The canopy covers the electronics bay of a tethered drone. It carries no flight loads. 50 a year. Datum: rim plane z = 0, centreline x = 0, nose toward -y; mm.

- Rim corners: (0,-216) rounded to radius 400, (±74,-207), (±96,-149), (±171,-112), (±148,±40), (±171,112), (±96,149); it bears on a sponge gasket.
- M4 screws from below at (±66,-195), (±155,±91).
- A tail cover is bonded on at y = 162, with 2.5 mm pegs at x ±89, z 30 and x 0, z 104. Shells may differ by 0.6 mm.
- Six arm covers, 54 wide with round tops, carry 2 mm sponge tape. Axes start at z 35, rise 5°, from (±167,0) outward and (±138,±131) at 64° to x.
- A 92 mm parachute canister at (0,106) passes the roof, with 2 mm tape.
- Parachute strops pass at (±120,0), in grommets with a 14 x 1.5 groove.
- Avionics reach z 84; a satellite receiver looks up through the roof.
- Rain; the bay must breathe through four 3.5 mm plugs.

Nothing loads this shell, so it can be thin, but it must let satellite signals through and meet many odd-angled neighbours. Sintered PA12 does both without a mould, which 50 a year wouldn't repay. The wall is 1.2 mm, painted.

At the rim the wall turns into a 4 mm wide band that presses evenly on the gasket. Six bosses, 10 mm across and merged with the wall, take melted-in M4 inserts.

The arches and the parachute's opening leave 1.4 mm for the 2 mm tape, so it is squeezed by about a third. Short collars give the tape a face to bear on.

The bonding flange at the tail has slots of 2.8 x 3.8 mm for the pegs. The two side slots lie level and set the height; the top one stands upright and centres the cover. Shrinkage is taken up along the slots.

Each strop hole lies in a level seat 1.5 mm thick, which suits the grommet's groove although the roof slopes.

The model, in build123d:

```python
"""Upper hull."""

import functools
import math
from build123d import *

PRINT_GAP = 0.3
WALL, CANOPY_T = 1.5, 1.2
RIM = [(0, -216, 400), (74, -207, 10), (96, -149, 14), (171, -112, 9), (148, -40, 20),
       (148, 40, 20), (171, 112, 9), (96, 149, 10), (96, 190, 12), (0, 202, 300)]
EAVE = [(0, -197, 400), (77, -186, 10), (93, -145, 14), (165, -110, 9), (144, -38, 20),
        (144, 38, 20), (163, 107, 9), (91, 144, 10), (91, 185, 12), (0, 197, 300)]
BAND_H = 10
EAVE_LINE = [(-200, 51), (-145, 60), (-110, 68), (-38, 92), (38, 101), (107, 105), (200, 100)]  # y, height of the wall
ROOF_EDGE = [(0, 0), (2.5, 3.5), (7, 5.5)]  # inset, rise
DOME = [(0, -150, 120), (52, -138, 50), (84, -110, 50), (104, -72, 50), (112, -28, 80),
        (112, 38, 80), (102, 104, 80), (80, 146, 40), (50, 178, 40), (0, 186, 120)]
DOME_RINGS = [(1, 8), (0.93, 14), (0.82, 19)]  # share of the outline, rise over the eave
CROWN_SHARE, CROWN_Z, CROWN_SLOPE = 0.55, 118, 9
TAIL_SPLIT = 162  # the shells are bonded here, where the printer's room ends
JOINT_T, JOINT_WINDOW, PEG_D, PEG_L = 1.2, (170, 92), 2.5, 1.7
SIDE_PEG, TOP_PEG_Z = (89, 30), 104  # the side pegs set the tail cover's height, the top one centres it
SHRINK_SLOT = 1  # the pegs stand in slots this much longer than wide, as no two sintered shells shrink alike
RIM_W = 4
TAPE_W, TAPE_T, TAPE_GAP = 4, 2, 1.4  # sponge tape round the arm mounts and the parachute
RIM_SCREWS = [(66, -195, -45), (155, -91, 17), (155, 91, -17), (84, 176, 0)]  # place, heading toward the wall
RIM_BOSS_D, RIM_BOSS_H = 10, 12
VENTS = [(95.2, -145.1, 55, -50), (144.2, -26, 90, 0)]  # place and heading of each breathing hole
VENT_D, VENT_L, VENT_BOSS_D = 3.5, 3, 7
BEAD_D, BEAD_FOOT, BEAD_TOP = 2, (148.1, -40, 2), (144.4, -38, 88)  # the upright bead in the waist
PLATE_T = 1.5
TOP_Z = 57
ARM_Z = 35
ARM_RISE = 5
SIDE_ROOT, CORNER_ROOT, CORNER_HEADING = 167, (138, 131), 64
TAB_W = 54
TAB_FACE = -7
BOSS_END = 6
COVER_REAR = -25
SIDE_TAPE_X = COVER_REAR + 0.5
CORNER_TAPE_X = TAB_FACE - TAPE_W
GLUE_GAP = 0.1
CHUTE_COLLAR_Z = 107
CHUTE_Y = 106
CHUTE_D = 92
STROP_X, STROP_SEAT_D, STROP_SEAT_Z, STROP_SEAT_H = 120, 21, 104, 5  # a level seat in the roof, where each strop leans in from its eye, for a slit grommet
GROMMET_D = 14
UP = (Align.CENTER, Align.CENTER, Align.MIN)


def both_sides(points):
    return [(side * x, *rest) for x, *rest in points for side in (1, -1)]


def whole(half):
    """The full outline, anticlockwise, from its right half."""
    return [p for p in half if p[0] or p[2]] + [(-x, y, r) for x, y, r in half[::-1] if x]


def contour(corners, inset=0, height=lambda y: 0):
    """A wire through anticlockwise corners (x, y, radius), drawn in by inset and lifted to height(y)."""
    points = [Vector(x, y) for x, y, _ in corners]
    runs = []
    for k, point in enumerate(points):
        into, out = (point - points[k - 1]).normalized(), (points[(k + 1) % len(points)] - point).normalized()
        turn = math.atan2(into.cross(out).Z, into.dot(out))
        middle = Vector(-(into + out).Y, (into + out).X).normalized()
        corner = point + middle * (inset / math.cos(turn / 2))
        radius = max(corners[k][2] - math.copysign(inset, turn), 0.5) if corners[k][2] else 0
        reach, bulge = radius * abs(math.tan(turn / 2)), math.copysign(radius / math.cos(turn / 2) - radius, turn)
        runs.append([p + Vector(0, 0, height(p.Y)) for p in (corner - into * reach, corner + middle * bulge, corner + out * reach)])
    edges = []
    for k, (start, crown, end) in enumerate(runs):
        edges.append(Edge.make_line(runs[k - 1][2], start))
        if corners[k][2]:
            edges.append(Edge.make_three_point_arc(start, crown, end))
    return Wire(edges)


def outline(corners, inset=0, plane=Plane.XY):
    return plane * Face(contour(corners, inset))


def across(x):
    """The plane square to x, with y to the right and z up."""
    return Plane.YZ.offset(x)


def arch(x, grow=0, low=-ARM_Z - 10):
    """Section of an arm mount's tab."""
    r = TAB_W / 2 + grow
    return across(x) * Face(Wire([Edge.make_three_point_arc((r, 0), (0, r), (-r, 0)), Edge.make_line((-r, 0), (-r, low)),
                                  Edge.make_line((-r, low), (r, low)), Edge.make_line((r, low), (r, 0))]))


CORNER_X, CORNER_Y = CORNER_ROOT
MOUNTS = [Location((x, y, 0), (0, 0, heading)) for x, y, heading in (
    (SIDE_ROOT, 0, 0), (CORNER_X, CORNER_Y, CORNER_HEADING), (-CORNER_X, CORNER_Y, 180 - CORNER_HEADING),
    (-SIDE_ROOT, 0, 180), (-CORNER_X, -CORNER_Y, 180 + CORNER_HEADING), (CORNER_X, -CORNER_Y, -CORNER_HEADING))]
ARM_IN_MOUNT = Location((0, 0, ARM_Z), (0, -ARM_RISE, 0))
ARMS = [mount * ARM_IN_MOUNT for mount in MOUNTS]
SIDE_TAPE = Pos(SIDE_TAPE_X, 0, ARM_Z + (SIDE_TAPE_X + TAPE_W / 2) * math.tan(math.radians(ARM_RISE)))
TAPES = [mount * (ARM_IN_MOUNT * Pos(CORNER_TAPE_X, 0, 0) if k % 3 else SIDE_TAPE) for k, mount in enumerate(MOUNTS)]


def way(place, x=0, y=0, z=0):
    return tuple((place * Pos(x, y, z)).position - place.position)


def eave_height(y):
    for (y0, z0), (y1, z1) in zip(EAVE_LINE, EAVE_LINE[1:]):
        if y <= y1:
            return z0 + (z1 - z0) * (y - y0) / (y1 - y0)


@functools.cache
def canopy_body(wall=0.0):
    """The upper hull as a solid; with a wall, the room inside it."""
    def dome(share):
        return whole([(x * share, y * share, r * share) for x, y, r in DOME])

    rings = [contour(whole(RIM), wall, lambda y: -bool(wall)), contour(whole(RIM), wall + 0.3, lambda y: BAND_H)]
    for (inset, rise), inward, down in zip(ROOF_EDGE, (1, 0.7, 0.2), (0.3, 0.8, 1.05)):
        rings.append(contour(whole(EAVE), inset + wall * inward, lambda y: eave_height(y) + rise - wall * down))
    for share, rise in DOME_RINGS:
        rings.append(contour(dome(share), wall * 0.4, lambda y: eave_height(y) + rise - wall))
    rings.append(contour(dome(CROWN_SHARE), 0, lambda y: CROWN_Z - wall + y * math.tan(math.radians(CROWN_SLOPE))))
    return Solid.make_loft(rings, ruled=True)


STROP_HOLES = both_sides([(STROP_X, 0)])
RIM_BOLTS = [at[:2] for at in both_sides(RIM_SCREWS)]
JOINT_FACE = Plane.XZ.offset(-TAIL_SPLIT)
JOINT_PEGS = [Location(at) for at in both_sides([SIDE_PEG])] + [Location((0, TOP_PEG_Z), 90)]  # on the joint's face, x along each slot
VENT_PLACES = [Location((side * x, y, z), (0, 0, 90 + side * (heading - 90))) * Rot(0, -90, 0) for x, y, z, heading in VENTS for side in (1, -1)]


def pegs(at, d, z0, z1):
    """Upright cylinders, for a row of bosses or holes."""
    return [Solid.make_cylinder(d / 2, z1 - z0, Plane((x, y, z0))) for x, y in at]


def behind_split():
    return Solid.make_box(600, 300, 600, Plane((-300, TAIL_SPLIT, -300)))


@functools.cache
def canopy_shell():
    with BuildPart() as fittings:
        for x, y, heading in RIM_SCREWS:
            with BuildSketch():
                with Locations(Location((x, y), heading) * Pos(10, 0), Location((-x, y), 180 - heading) * Pos(10, 0)):
                    SlotCenterToCenter(20, RIM_BOSS_D)
            extrude(amount=RIM_BOSS_H)
        with BuildSketch(JOINT_FACE):
            Rectangle(300, 200, align=(Align.CENTER, Align.MIN))
            RectangleRounded(JOINT_WINDOW[0], 2 * JOINT_WINDOW[1], 20, mode=Mode.SUBTRACT)
        extrude(amount=JOINT_T, both=True)
        # collars that bear on the sealing tapes
        add(pegs([(0, CHUTE_Y)], CHUTE_D + 2 * (TAPE_GAP + WALL), CHUTE_COLLAR_Z, CROWN_Z + 30))
        for tape in TAPES:
            extrude(tape * arch(0, TAPE_GAP + CANOPY_T), amount=3 * TAPE_W, dir=way(tape, 1))
        with Locations(VENT_PLACES):
            Cylinder(VENT_BOSS_D / 2, 2 * VENT_L + 1)
        split(bisect_by=Plane.XY)
        with BuildSketch():  # the face that bears on the gasket
            add(outline(whole(RIM)))
            add(outline(whole(RIM), RIM_W), mode=Mode.SUBTRACT)
        extrude(amount=CANOPY_T)
        add(canopy_body(CANOPY_T / 2), mode=Mode.INTERSECT)
    with BuildPart() as shell:
        add(canopy_body())
        add(canopy_body(CANOPY_T), mode=Mode.SUBTRACT)
        add(fittings.part)
        add(pegs(STROP_HOLES, STROP_SEAT_D, STROP_SEAT_Z - STROP_SEAT_H, STROP_SEAT_Z + PLATE_T))
        for foot, top in zip(*(map(Vector, both_sides([end])) for end in (BEAD_FOOT, BEAD_TOP))):
            add(Solid.make_cylinder(BEAD_D / 2, (top - foot).length, Plane(foot, z_dir=top - foot)))
        for arm in ARMS:
            extrude(arm * arch(BOSS_END, TAPE_GAP), amount=BOSS_END - COVER_REAR + 5, dir=way(arm, -1), mode=Mode.SUBTRACT)
        add(pegs([(0, CHUTE_Y)], CHUTE_D + 2 * TAPE_GAP, TOP_Z, 200), mode=Mode.SUBTRACT)
        with Locations((0, CHUTE_Y, CHUTE_COLLAR_Z)):
            Cone(CHUTE_D / 2 + TAPE_T + 0.1, CHUTE_D / 2 + TAPE_GAP, 3, align=UP, mode=Mode.SUBTRACT)
        add(pegs(RIM_BOLTS, 5, 0, RIM_BOSS_H - 2), mode=Mode.SUBTRACT)
        # these holes pass the sewn loops of the parachute's strops
        for face in (STROP_SEAT_Z - STROP_SEAT_H, STROP_SEAT_Z + PLATE_T):
            add(pegs(STROP_HOLES, STROP_SEAT_D - 2 * WALL, face, face + STROP_SEAT_H), mode=Mode.SUBTRACT)
        add(pegs(STROP_HOLES, GROMMET_D, STROP_SEAT_Z, STROP_SEAT_Z + PLATE_T), mode=Mode.SUBTRACT)
        with Locations(VENT_PLACES):
            Cylinder((VENT_D + GLUE_GAP) / 2, 12, mode=Mode.SUBTRACT)
    return shell.part


with BuildPart() as hull:
    add(canopy_shell())
    add(behind_split(), mode=Mode.SUBTRACT)
    with BuildSketch(JOINT_FACE):
        with Locations(JOINT_PEGS):
            SlotCenterToCenter(SHRINK_SLOT, PEG_D + PRINT_GAP)
    extrude(amount=PEG_L, mode=Mode.SUBTRACT)

result = hull.part
```
